This is the gear-side frame plate of a 3,000 kg manual chain hoist, 8,000 a year. Together with a second plate it carries the top hook, load sheave and gears. Positions are (across, up) in mm from the main axis, seen from the gear side:

- (0, 0): bearing housing, pressed in, seat 48.05
- (±46.5, 0): gear shaft bushes, pressed in, 14
- (±46, 60) and (0, −60): ground stays, 14.47
- (0, 64): hook trunnion, 17.75
- (±38.5, 32.5): turning roller journals, 8
- (−60, −44): chain anchor pin, 12
- (0, −39): stripper tab, 6 x 6

At the 4,500 kg proof load the trunnion pulls up with 22 kN, and the housing and lower stay pull down with 11 kN each. No set is allowed. The stays' shoulders meet the inner face. Gear teeth start 7.2 mm out from there, behind 1 mm bush flanges. A cover of 181 mm bore slips over the rim. Expect dust and damp air.

The plate is a flat part with many holes whose positions matter, and 8,000 a year pays for a press tool. It is pierced and blanked from 6 mm S355. The housing, stay, trunnion and bush holes are then sized in one set-up, because they fix the gear centres and line up the two plates.

The trunnion hole is the hardest-pressed place: 22 kN / (18 × 6 mm) = 204 MPa at proof, against a yield of 355 MPa. Six millimetres also leaves 0.2 mm between the bush flanges and the gear teeth.

The outline is a plain 180 mm disc, 0.5 mm inside the cover's bore. The narrowest web, between an upper stay hole and the rim, is 7.1 mm. That is more than the sheet thickness, so it can be pierced without tearing.

Stay holes are 14.5 mm, which leaves 0.03 mm on the ground pilots. The roller holes are 8.2 mm so that the journals turn freely. Powder coat keeps off rust, with the seats masked.

CAD program (build123d, mm):

```python
"""Gear plate."""

from build123d import *

STAYS = [(-46, 60), (46, 60), (0, -60)]
STAY_HOLE = 14.5
PLATE_T = 6
PLATE_D = 180
HOUSING_D = 48
ROLLERS = [(-38.5, 32.5), (38.5, 32.5)]
ROLLER_PIN = 8
STRIPPER_TOP = -36
STRIPPER_BAR = 6
DRIVE_PINION, DISC_GEAR = (1.5, 8, 0.6, 16.2), (1.5, 54, -0.6, 82.2)
CENTRES = DISC_GEAR[0] * (DISC_GEAR[1] + DRIVE_PINION[1]) / 2
PINIONS = [(-CENTRES, 0), (CENTRES, 0)]
BUSH_OD = 14
LUG_PIVOT = (-60, -44)
PIN_HOLE = 12.25
TOP_PIN_AT = 64
TOP_PIN_D = 18
seats = PINIONS
seat_d = BUSH_OD

with BuildPart() as plate:
    with BuildSketch():
        Circle(PLATE_D / 2)
        for places, d in (([(0, 0)], HOUSING_D), (seats, seat_d), (STAYS, STAY_HOLE), (ROLLERS, ROLLER_PIN + 0.2),
                          ([(0, TOP_PIN_AT)], TOP_PIN_D), ([LUG_PIVOT], PIN_HOLE)):
            with Locations(places):
                Circle(d / 2, mode=Mode.SUBTRACT)
        with Locations((0, STRIPPER_TOP - STRIPPER_BAR / 2)):
            RectangleRounded(PLATE_T + 0.4, STRIPPER_BAR + 0.4, 0.5, mode=Mode.SUBTRACT)
    extrude(amount=PLATE_T)

result = plate.part
```
